A pair of these carries a laser scanner above a robot's deck, one at each side.

- Datum: the stand's centre, on the deck's top.
- Deck: 6 mm aluminium, with M4 threads 20 mm ahead of and behind the centre, 94 mm out to each side.
- Above: a flat plate, its underside 66 mm over the deck, 110 mm long and 234 mm wide. M4 screws come down through it, 39 mm ahead and behind, 94 mm out. They are fitted last.
- Scanner and plate weigh 48 N together. Knocks reach 3 g: 145 N, 160 mm above the deck, shared by the pair.
- The deck ends 75 mm behind the centre. Other screw heads on it begin 129 mm out.
- The deck screws must be reached with a straight driver from above.
- 8 a year.

I fold each cheek from one 2 mm sheet of 5052 as a shallow tray on edge. The upright web carries the weight. Foot, top and both ends fold inwards, so the web is stiffened all round and both screw lines lie under the plate.

At the deck the cheek is about 147 mm long, nearly all that the deck allows behind, and at the top about 110 mm, like the plate. The long foot resists tipping fore and aft. In a knock each cheek takes 72 N × 160 mm = 11.5 N m. The far screw is about 61 mm from the edge on which the foot tips, so it is pulled with at most 190 N, little for an M4 thread in 6 mm of aluminium.

The top flange covers the foot's screws, so it has two 10 mm holes straight above them for the driver. Two clinch nuts beside these take the plate's screws.

The foot's corners are mitred so that the punch can reach the slanted folds. The web has an opening of 94 x 42 mm.

CAD program (FreeCAD, mm):

```python
"""Stand cheek. x runs along the robot from the stand's centre, y up from the floor, with the deck's top at 220, and z outwards from the web's inner face, which stands 116 mm out from the centre."""

import math
import FreeCAD as App
import Part
from FreeCAD import Vector

SHEET = 2
BEND = 2 * SHEET  # outside radius of the bends
DECK_TOP = 220
STAND_OUT = 118
STAND_TOP = 286
STAND_FOOT = 148
STAND_HEAD = 110
STAND_FLANGE = 36
STAND_WINDOW = (94, 42)
STAND_WINDOW_Z = 255
STAND_SCREW_OUT, STAND_TOP_SCREW, STAND_FOOT_SCREW = 94, 39, 20
CLEARANCE = {2.5: 2.9, 3: 3.4, 4: 4.5, 5: 5.5, 6: 6.6}
CLINCH_HOLE = {3: 4.2, 4: 5.4}


def edge_bores(size, points, way, depth):
    return [Part.makeCylinder(size / 2, depth, Vector(*p), Vector(*way)) for p in points]


def flange(a, b, leg, angle=90, t=SHEET, radius=None, wings=0):
    """Folds a flange along the edge from a to b of a sheet that lies on z = 0, left of that edge. A positive angle folds up."""
    radius, turn, sign = radius or t, math.radians(abs(angle)), math.copysign(1, angle)
    length = (b - a).Length
    along = (b - a).normalize()
    out = Vector(along.y, -along.x, 0)

    def point(r, swept, run=0):
        rise = sign * (radius + t / 2 - r * math.cos(swept) + run * math.sin(swept))
        return a + out * (r * math.sin(swept) + run * math.cos(swept)) + Vector(0, 0, t / 2 + rise)

    inner, outer = (
        Part.Arc(point(r, 0), point(r, turn / 2), point(r, turn)).toShape()
        for r in (radius, radius + t)
    )
    start, end = (
        Part.LineSegment(point(radius, swept), point(radius + t, swept)).toShape()
        for swept in (0, turn)
    )
    knee = Part.Face(Part.Wire([inner, end, outer, start])).extrude(along * length)

    corners = [point(radius, turn), point(radius + t, turn), point(radius + t, turn, leg), point(radius, turn, leg)]
    profile = Part.makePolygon([p - along * wings for p in corners + corners[:1]])
    straight = Part.Face(profile).extrude(along * (length + 2 * wings))
    return knee.fuse(straight)


CHEEK_SCREW = STAND_SCREW_OUT - STAND_OUT + SHEET
STAND_CHEEK_HOLES = [
    *edge_bores(CLEARANCE[4], [(s * STAND_FOOT_SCREW, DECK_TOP, CHEEK_SCREW) for s in (-1, 1)], (0, 1, 0), SHEET),
    *edge_bores(10, [(s * STAND_FOOT_SCREW, STAND_TOP, CHEEK_SCREW) for s in (-1, 1)], (0, -1, 0), SHEET),  # for the driver
    *edge_bores(CLINCH_HOLE[4], [(s * STAND_TOP_SCREW, STAND_TOP, CHEEK_SCREW) for s in (-1, 1)], (0, -1, 0), SHEET),
]

lean = math.atan((STAND_FOOT - STAND_HEAD) / 2 / (STAND_TOP - DECK_TOP))
foot, head = (w / 2 - BEND / math.cos(lean) + s * BEND * math.tan(lean) for w, s in ((STAND_FOOT, -1), (STAND_HEAD, 1)))
web = [
    Vector(-foot, DECK_TOP + BEND, 0),
    Vector(foot, DECK_TOP + BEND, 0),
    Vector(head, STAND_TOP - BEND, 0),
    Vector(-head, STAND_TOP - BEND, 0),
]
cheek = Part.Face(Part.makePolygon(web + web[:1])).extrude(Vector(0, 0, SHEET))

r = STAND_WINDOW[1] / 2
x = STAND_WINDOW[0] / 2 - r
low, high = STAND_WINDOW_Z - r, STAND_WINDOW_Z + r
window = Part.Wire([
    Part.LineSegment(Vector(-x, low, 0), Vector(x, low, 0)).toShape(),
    Part.Arc(Vector(x, low, 0), Vector(x + r, STAND_WINDOW_Z, 0), Vector(x, high, 0)).toShape(),
    Part.LineSegment(Vector(x, high, 0), Vector(-x, high, 0)).toShape(),
    Part.Arc(Vector(-x, high, 0), Vector(-x - r, STAND_WINDOW_Z, 0), Vector(-x, low, 0)).toShape(),
])
cheek = cheek.cut(Part.Face(window).extrude(Vector(0, 0, SHEET)))

flanges = []
for n, (a, b) in enumerate(zip(web, web[1:] + web[:1])):
    relief = (b - a).normalize()
    flanges.append(flange(a + relief, b - relief, STAND_FLANGE, -90, wings=3.5 * (n % 2)))
cheek = cheek.multiFuse(flanges).removeSplitter()

# the foot is mitred, so that the punch can reach the slanted folds
for s in (-1, 1):
    corners = [
        Vector(s * foot, DECK_TOP, -SHEET - 1),
        Vector(s * (foot - 6), DECK_TOP, -SHEET - 1),
        Vector(s * (foot - STAND_FLANGE - 10), DECK_TOP, -SHEET - STAND_FLANGE),
        Vector(s * foot, DECK_TOP, -SHEET - STAND_FLANGE),
    ]
    mitre = Part.Face(Part.makePolygon(corners + corners[:1])).extrude(Vector(0, SHEET, 0))
    cheek = cheek.cut(mitre)

for hole in STAND_CHEEK_HOLES:
    cheek = cheek.cut(hole)

result = cheek.removeSplitter()
Part.show(result)
```
